Five fine leads from a motor's winding must reach a circuit board on the far side of an aluminium floor, and the board must come off without unsoldering. Levels are from the motor's rear face. The floor lies from 7.8 to 9.2 mm, under 0.125 of film. Its window is 10.8 wide and runs from y = 13.7 to radius 17.7. The board's socket ends at 7.0 and takes 0.5 mm pins, from 4.7 to 10.2, at y = 16.1 and x = 0, ±2 and ±4. Above, an insulating ring with a 19.4 bore ends at 11.8, with three notches 1.6 wide, 0.95 deep and 0.8 high, at 30°, 150° and 270° from x. Winding wires circle a 19.2 mm metal tube at radius 10.95 and must not touch it. We build 2,000 a year, with moulds that open in one straight pull.

Two jobs meet here: holding the pins, and keeping wires off the tube. One moulding in PA6-GF30 does both. The pins are moulded in, which fixes their 2 mm pitch for the socket.

The plug is 10.6 mm wide and has 0.1 of play in the window. Its outer side is an arc, so it enters only one way round. It ends at 7.4, which leaves 0.4 to the socket. A collar with a 0.8 mm wall surrounds the tube; its outside, at radius 10.5, guides the wires. It starts at 9.45, clear of the film, and reaches up to the insulating ring, where three lugs 1.5 wide enter the notches and stop it turning. An arm 3 mm wide and 0.8 thick joins collar and plug and leaves room for leads on both sides. All faces draw along the pins.

The model, in CadQuery:

```python
"""Plug carrier. A collar that keeps the crossovers off the base, with an arm to the plug, which is moulded round the five pins; z = 0 at the collar's rear end."""

import cadquery as cq

LEAD_IN = 0.3
STACK_AT = 12.6
INSULATOR_H = 0.8
INSULATOR_BORE = 19.4
NOTCH_W = 1.6
NOTCH_ANGLE = 30
POCKET_R = 1.6
PIN_D = 0.5
PIN_PITCH = 2
PIN_Y = 16.1
PLUG_W, PLUG_Y, PLUG_R, PLUG_AT, PLUG_PLAY = 10.6, 13.8, 17.6, 7.4, 0.1
CARRIER_AT, CARRIER_WALL, ARM_W, ARM_LAP, LUG_PLAY = 9.45, 0.8, 3, 0.8, 0.1
CARRIER_END_AT = STACK_AT - INSULATOR_H
PINS = [(k * PIN_PITCH, PIN_Y) for k in (2, 1, 0, -1, -2)]


def plug_outline(play=0):
    """The stator's plug, or with play its window; the arc on one side keys it."""
    return (
        cq.Sketch()
        .circle(PLUG_R + play)
        .push([(0, PLUG_Y - play + PLUG_R / 2)])
        .rect(PLUG_W + 2 * play, PLUG_R, mode="i")
        .reset()
        .vertices()
        .fillet(POCKET_R - PLUG_PLAY + play)
        .reset()
    )


collar_h = CARRIER_END_AT - CARRIER_AT
plug_h = CARRIER_AT - PLUG_AT

plug = (
    cq.Workplane("XY")
    .placeSketch(plug_outline())
    .extrude(-plug_h)
    .faces("<Z")
    .edges()
    .chamfer(LEAD_IN)
)
arm = cq.Workplane("XY").box(
    ARM_W, PLUG_Y + ARM_LAP, CARRIER_WALL, centered=(True, False, False)
)
collar = cq.Workplane("XY").circle(INSULATOR_BORE / 2 + CARRIER_WALL).extrude(collar_h)
lugs = (
    cq.Workplane("XY", origin=(0, 0, collar_h))
    .polarArray(INSULATOR_BORE / 2, NOTCH_ANGLE, 360, 3)
    .rect(3 * CARRIER_WALL, NOTCH_W - LUG_PLAY)
    .extrude(INSULATOR_H - LUG_PLAY)
    .intersect(
        cq.Workplane("XY")
        .circle(INSULATOR_BORE / 2 + CARRIER_WALL)
        .extrude(collar_h + INSULATOR_H)
    )
)
bore = cq.Workplane("XY").circle(INSULATOR_BORE / 2).extrude(collar_h + INSULATOR_H)
pins = cq.Workplane("XY").pushPoints(PINS).circle(PIN_D / 2).extrude(-plug_h)

carrier = (
    plug.union(arm)
    .union(collar)
    .union(lugs)
    .cut(bore)
    .faces(">Z")
    .edges("%LINE")
    .chamfer(LEAD_IN)
    .cut(pins)
)

result = carrier
```
